A toy's legs are moved by pins on turning discs set in its wooden walls. Design the disc, which is crank arm and bearing in one. Datum: its axis.

- It turns in a 30.6 mm round opening in a 3 mm wooden plate and must lie flush, since links pass over it.
- It is driven by the end of a wooden key, 6.1 x 6 mm, turned 22.5 degrees from the line of the crank pins.
- Children build it, so it must fit with either face outward.
- One crank pin with a tenon of 3.1 x 3 mm stands 9 mm from the axis.
- The disc at the crank's other end has its pin on the opposite side. That pin must be reachable from behind, through this disc.
- Up to 0.21 N m when a leg is blocked; 45 rpm in use.
- Dry indoor use, no bought bearings. 16,000 a year.

Cut from 3 mm MDF, the same board as the plate, the disc lies flush and its own rim can be the journal. Laser cutting gives the round rim and the square holes in one pass. At 30 mm it has 0.6 mm of play in the opening. Rim speed is only 3.14 x 30 x 45/60 = 71 mm/s, so wax is enough as a lubricant.

The key stands 22.5 degrees off the pin line. With one square hole, a disc turned over would put its pin 45 degrees out. The hole is therefore a star of two 6.25 mm squares, at plus and minus 22.5 degrees, and either face will do.

There are two 3.25 mm pin holes, at 9 mm on both sides. One takes this disc's pin; the empty one lies behind the other disc's pin and lets a rod through. From a pin hole 4.2 mm of wood is left to the rim and 3.3 mm to the star.

CAD program (build123d, mm):

```python
"""Crank disc. Its waxed rim is the crank's journal. The star takes the key's square end in steps of 45 degrees."""

from build123d import *

BOARD = 3  # the thinnest stock MDF
BOARD_TOL = 0.2  # MDF to 6 mm is sold this much over or under its thickness (EN 622-1)
BOARD_FIT = BOARD_TOL + 0.05  # a square hole is this much over the thickness of the board that goes in it
SLOT = BOARD + BOARD_FIT
CRANK_THROW = 9
DISC_D = 30
KEY_W = 6  # square at its ends, so cut from 6 mm board
KEY_HOLE = KEY_W + BOARD_FIT
KEY_TURN = 22.5  # from the line of the crank pins


def board(outline, thickness=BOARD):
    """A piece cut from the board."""
    with BuildPart() as piece:
        extrude(outline.sketch, thickness / 2, both=True)
    return piece.part


with BuildSketch() as outline:
    Circle(DISC_D / 2)
    for turn in (KEY_TURN, -KEY_TURN):
        Rectangle(KEY_HOLE, KEY_HOLE, rotation=turn, mode=Mode.SUBTRACT)
    with GridLocations(2 * CRANK_THROW, 0, 2, 1):
        Rectangle(SLOT, SLOT, mode=Mode.SUBTRACT)

result = board(outline)
```
